A fixed post carries the turning head of a pipette stand: 8.8 N down, 169 N mm of tilt from one-sided loading and a 50 N upward snatch. Measured up from its underside, it rests on a flat steel seat 66 mm across, is held by three 3.5 mm screws on a 52 mm circle, and is clamped from above at 3 mm by a base whose three 7 mm bosses reach 1 mm lower and whose tapered socket is 35.7 mm across at 23 mm; a thrust bush of 32 mm outside and 25.3 mm bore sits at 167 mm, under a sleeve 33 mm across, and a hand-tightened M16 x 2 nut seats at 265 mm and takes 13 mm of thread. The base is passed over the post from the top, nothing may be machined after moulding, and 20,000 are needed a year.

Everything above the flange must pass through the base, so the post only ever gets narrower: 35.5 mm at the socket's mouth, 33 mm at the shoulder, a 25 mm spindle, then the M16 tip. Half a degree of draft does part of that and frees the long core.

ABS, injection moulded, gives shoulder, spindle and thread in one shot. The melt enters at the tip's end through four spokes, so it runs evenly round the core. Only the thread needs slides, which keeps seams off the bearing land. Below the tip, the post's walls are 2.5 mm.

The 64 x 3 mm flange spreads the clamping well outside the post. Pockets 7.3 mm across take the base's bosses and fix the angle. The shoulder carries the bush, and the spindle's flat top stops the nut. At the hollow tip, the weakest section, a straight snatch gives 50 N / 62 mm² = 0.8 MPa.

CAD program (build123d, mm):

```python
"""Column."""

from math import radians, tan
from build123d import *

WALL, INSIDE_ROUND, EDGE_BREAK = 2.5, 0.8, 0.4
DRAFT = 0.5  # long walls, ribs and bores
SKIRT_DRAFT = 1  # rims, skirts, slots and short walls
BASE_H = 31.5
BASE_Z = 1.5  # the feet keep the rim off the bench
PLATE_T = 3
EMBOSS_H = 4
FOOT_H = 3
SCREWS, SCREW_PCD = 3, 52
SCREW_CLEAR = 4
BOSS_D = 7
BOSS_SINK, BOSS_PLAY = 1, 0.3  # the bosses' ends key into the flange
COLUMN_D, COLUMN_H = 35.5, 144  # at the base; it narrows by its draft
FLANGE_D, FLANGE_T = 64, 3
SPINDLE_D, SPINDLE_H = 25, 98
TIP_D, TIP_H, TIP_BORE = 16, 13, 10  # M16x2
THREAD_LEAD = 1.2
PLATE_TOP = FOOT_H + PLATE_T
COLUMN_Z = PLATE_TOP + EMBOSS_H
MOUTH_Z = BASE_Z + BASE_H
SHOULDER_Z = MOUTH_Z + COLUMN_H
NUT_Z = SHOULDER_Z + SPINDLE_H
UP = (Align.CENTER, Align.CENTER, Align.MIN)


def lean(height, angle=DRAFT):
    return height * tan(radians(angle))


def drafted(d, z0, z1, angle=DRAFT, mode=Mode.ADD):
    """A round of diameter d at z0 that narrows upward to z1; a negative angle widens it."""
    with Locations((0, 0, z0)):
        Cone(d / 2, d / 2 - lean(z1 - z0, angle), z1 - z0, align=UP, mode=mode)


def circles_at(part, z):
    """The circular edges at height z, smallest first."""
    return part.edges().filter_by(GeomType.CIRCLE).filter_by_position(Axis.Z, z - 0.01, z + 0.01).sort_by(SortBy.RADIUS)


shoulder, roof = SHOULDER_Z - COLUMN_Z, NUT_Z - COLUMN_Z
foot, tip = COLUMN_D + 2 * lean(MOUTH_Z - COLUMN_Z), roof + TIP_H
with BuildPart() as column:
    drafted(FLANGE_D, 0, FLANGE_T, SKIRT_DRAFT)
    drafted(foot, 0, shoulder)
    drafted(SPINDLE_D, shoulder, roof)  # its root is the lower land, its top the nut's seat
    with Locations((0, 0, roof)):
        Cylinder(TIP_D / 2, TIP_H, align=UP)
    chamfer(circles_at(column, tip), THREAD_LEAD)
    fillet(circles_at(column, roof)[-1], INSIDE_ROUND)
    fillet([circles_at(column, z)[0] for z in (FLANGE_T, shoulder, roof)], EDGE_BREAK)
    chamfer(circles_at(column, shoulder)[-1], EDGE_BREAK)
    with BuildPart(mode=Mode.SUBTRACT) as core:
        drafted(foot - 2 * WALL, 0, shoulder - WALL)
        drafted(SPINDLE_D - 2 * WALL, shoulder - WALL, roof - WALL)
        drafted(TIP_BORE + 2 * lean(WALL + TIP_H), roof - WALL, tip)
        fillet(circles_at(core, shoulder - WALL) + circles_at(core, roof - WALL), INSIDE_ROUND)
    with PolarLocations(SCREW_PCD / 2, SCREWS):
        drafted(BOSS_D + BOSS_PLAY, FLANGE_T - BOSS_SINK, FLANGE_T, -SKIRT_DRAFT, Mode.SUBTRACT)
        Hole(SCREW_CLEAR / 2)

result = column.part
```
